Needed: 20,000 a year of the swinging arm of a glass clamp. A nut on a bolt pushes it shut; a small spring opens it.

Positions are from the pivot axis:
- The pivot pin is 4 mm. The arm's ears go between two walls 6 mm apart. A stud beyond the pivot leaves 4.8 mm of radius for them.
- A spring coil, 5.7 mm across and 2.7 mm long, sits round the pin between the ears.
- An M4 bolt crosses the arm 19 mm from the pivot and stays nearly square to the fixed arm. This arm swings from 23° closed to 20° open, measured from parallel.
- A 9 mm washer pushes on the arm's back with up to 625 N, and must slide as the arm tilts.
- Glass of 12 to 40 mm is held 51 to 54 mm from the pivot, through a soft cover 1.4 mm thick. When the nut is forced, a 14 mm tube takes up to 114 N and the widest glass up to 290 N.
- It is wiped with water and 70% ethanol.

The tilt decides the main feature. As the arm swings, the point where the bolt crosses its back moves from about 14 to 26 mm from the pivot. The slot is therefore 18.6 mm long, and 4.4 mm wide for the M4 bolt. Over its last 5 mm toward the pivot it narrows to 1.2 mm, so the washer's rim rides up two edges and meets no step.

The arm is a channel pressed from 1.2 mm S355. It is 9.4 mm wide under the washer and runs into the jaw plate as a stiffening rib. At the pivot it narrows to 5.6 mm, 0.2 mm clear of each wall, and leaves 3.2 mm inside for the spring. The ears have a 4.7 mm radius, just clear of the stud.

The slot is pierced after forming, which would otherwise narrow it. The arm is then nickel-plated, since bare S355 rusts when wiped with water. The jaw's 7.4 mm inside radius becomes 6 mm under the cover and seats 12 mm glass on both flanks.

With the neck's rib alone, the jaw would bend for good when the nut is forced on the widest glass. That rib ends 43 mm from the pivot; the jaw's outer flank takes about 250 N some 15 mm further out, and 3.8 Nm on flat sheet 21 mm wide and 1.2 mm thick is about 750 MPa, against a yield of 355 MPa. So a second, rounded rib, 9.2 mm wide and up to 4.6 mm proud of the plate, runs on over the jaw's crown and fades out 58 mm from the pivot. It brings the 3.8 Nm to about 120 MPa, and 4.5 Nm to about 220 MPa where the plate narrows, 40 mm from the pivot. From 56 mm on, no more than 1 Nm is left, or 200 MPa on flat sheet. The most strained place is then the neck, 34 mm from the pivot, where 6.2 Nm is about 320 MPa at the flange edges.

The rib's hollow leaves 14 mm of the jaw's width to bear on the glass. The cover's designer is asked for a groove in the pocket to match the rib, 9.2 mm wide and up to 4.6 mm deep. That is deeper than the cover's 1.4 mm, so its outside must rise over the rib as well. The fixed arm's designer is asked for the same rib, since its jaw takes the same force and the same cover.

The part in build123d (millimetres):

```python
"""Moving arm."""

from itertools import pairwise
from math import cos, pi
from build123d import *

M6 = 6
SHEET, BOLT_X, STUD_Y = 1.2, -19, 7.8
MOVING_R = M6 / 2 - 0.2
RIB = (14.2, 3.8)  # runs on into the jaw plate and stiffens its neck
NUT_SEAT, HEEL = (14.9, 4.7), (14, MOVING_R)
class MOVING:
    ear_r = 4.7
    edge = [(-41, 8.8), (-35, 7.6), (-21, 5.2), (-13, 5)]
    rows = [(-50, RIB), (-30, RIB), (BOLT_X - 6, NUT_SEAT), (BOLT_X + 5, NUT_SEAT), (-7, HEEL), (25, HEEL)]


BLEND_R, NOTCH_R, NECK_R, FLARE, FLARE_X = 3, 0.6, 1.2, 2.5, -34
ARM_BOTTOM, ARM_TOP = -10, 22  # the room that an arm is formed in
TAIL_END = 17
SLOT_END, SLOT_HALF = -27.6, 2.2
SLOT_TAPER, SLOT_TIP, SLOT_TIP_R = -14, -9, 0.6  # it runs out in a point, a ramp for the washer's rim as the jaws shut
JAW_APEX, JAW_R, ROOT_SLOPE, TIP_SLOPE, FLANK = (-51, 17), 8, 35, 15, 17  # middle of the sheet
TIP_X, ROOT_X, JAW_WIDTH, JAW_CORNER_R = -61.5, -40, 21, 2
CREST, CREST_R, CREST_HALF, CREST_EDGE_R = (-48.5, 7.5), 13, 4.6, 3.6  # rib over the jaw's crown: the rim of a disc, pressed up through the sheet
PIVOT_HOLE_D = 4.2


def rounded_polygon(corners):
    """A face from (x, y, corner radius)."""
    with BuildSketch(mode=Mode.PRIVATE) as outline:
        Polygon(*[(x, y) for x, y, _ in corners], align=None)
        for x, y, r in corners:
            if r:
                fillet(outline.vertices().sort_by_distance((x, y, 0))[0], r)
    return outline.sketch


def u_section(x, back, r):
    with BuildSketch(Plane.YZ.offset(x), mode=Mode.PRIVATE) as section:
        with BuildLine():
            Polyline((back - r, r), (ARM_BOTTOM, r), (ARM_BOTTOM, -r), (back - r, -r))
            ThreePointArc((back - r, -r), (back, 0), (back - r, r))
        make_face()
    return section.sketch


def channel(rows, inset):
    """The room under a channel's outer face, or under a face that lies inset from it."""
    blend = [(k / 8, (1 - cos(pi * k / 8)) / 2) for k in range(9)]
    with BuildPart() as room:
        for (x0, first), (x1, last) in pairwise(rows):
            sections = [u_section(x0 + (x1 - x0) * along, *(a + (b - a) * share - inset for a, b in zip(first, last))) for along, share in blend]
            if first == last:
                extrude(sections[0], x1 - x0, dir=(1, 0, 0))
            else:
                loft(sections)
    return room.part


def jaw_room(above):
    """The room under a face that lies so far above the middle of the jaw's sheet."""
    apex = (JAW_APEX[0], JAW_APEX[1] + above)
    centre = Vector(JAW_APEX) - Vector(0, JAW_R)
    ends = []
    for slope, way in ((TIP_SLOPE, -1), (ROOT_SLOPE, 1)):
        tangent = centre + Vector(0, JAW_R + above).rotate(Axis.Z, -way * slope)
        ends.append((tangent, tangent + Vector(way * FLANK, 0).rotate(Axis.Z, -way * slope)))
    (front, tip), (rear, root) = ends
    with BuildPart() as room:
        with BuildSketch():
            with BuildLine():
                ThreePointArc(front, apex, rear)
                Polyline(rear, root, (root.X, ARM_BOTTOM), (tip.X, ARM_BOTTOM), tip, front)
            make_face()
        extrude(amount=JAW_WIDTH, both=True)
    return room.part


def crest(inset):
    """The disc that raises the rib over the jaw's crown; the press tool rounds the rib's foot, which is left sharp here."""
    with BuildPart() as disc:
        with Locations(CREST):
            Cylinder(CREST_R - inset, 2 * (CREST_HALF - inset))
        fillet(disc.edges().filter_by(GeomType.CIRCLE), CREST_EDGE_R - inset)
    return disc.part


def arm_form(rows, inset, neck_r):
    """Channel and jaw in one, inset from the arm's outer face and blended at the neck."""
    with BuildPart() as form:
        add(channel(rows, inset))
        add(jaw_room(SHEET / 2 - inset))
        fillet([e for e in form.edges(Select.NEW) if e.bounding_box().max.Y > STUD_Y / 2 and e.bounding_box().size.X > 0.01], neck_r)
        add(crest(inset))
    return form.part


def pressing(arm, tail=()):
    """An arm as formed and trimmed, without its holes."""
    neck, ear_r = RIB[1] + 0.2, arm.ear_r
    with BuildPart() as shell:
        add(arm_form(arm.rows, 0, NECK_R))
        add(arm_form(arm.rows, SHEET, NECK_R + SHEET), mode=Mode.SUBTRACT)
        with BuildSketch():  # flanges and ears
            add(rounded_polygon([(TIP_X - 1, ARM_TOP, 0), (TIP_X - 1, arm.edge[0][1], 0), (*arm.edge[0], 0), *[(*p, BLEND_R) for p in arm.edge[1:]],
                                 (-ear_r, arm.edge[-1][1], NOTCH_R), (-ear_r, 0, 0), (ear_r, 0, 0), *(tail or [(ear_r, ARM_TOP, 0)])]))
            Circle(ear_r)
        extrude(amount=JAW_WIDTH, both=True, mode=Mode.INTERSECT)
        with BuildSketch(Plane.XZ):  # jaw plate, and its flare into the neck
            half = [(TIP_X, JAW_WIDTH / 2, JAW_CORNER_R), (ROOT_X, JAW_WIDTH / 2, NOTCH_R), (ROOT_X, neck + FLARE, JAW_CORNER_R),
                    (FLARE_X, neck, 0), (FLARE_X + 5, neck, 0), (FLARE_X + 6, 2 * neck, 0), (TAIL_END + 1, 2 * neck, 0)]
            add(rounded_polygon([(x, -z, r) for x, z, r in half] + half[::-1]))
        extrude(amount=ARM_TOP, both=True, mode=Mode.INTERSECT)
    return shell.part


def slot_corners():
    half = [(SLOT_END, SLOT_HALF, SLOT_HALF - 0.1), (SLOT_TAPER, SLOT_HALF, BLEND_R), (SLOT_TIP, SLOT_TIP_R, SLOT_TIP_R)]
    return [(x, -z, r) for x, z, r in half] + half[::-1]


with BuildPart() as moving:
    add(pressing(MOVING))
    Cylinder(PIVOT_HOLE_D / 2, 4 * MOVING_R, mode=Mode.SUBTRACT)
    with BuildSketch(Plane.XZ):  # the arm tilts on the bolt
        add(rounded_polygon(slot_corners()))
    extrude(amount=-ARM_TOP, mode=Mode.SUBTRACT)

result = moving.part
```
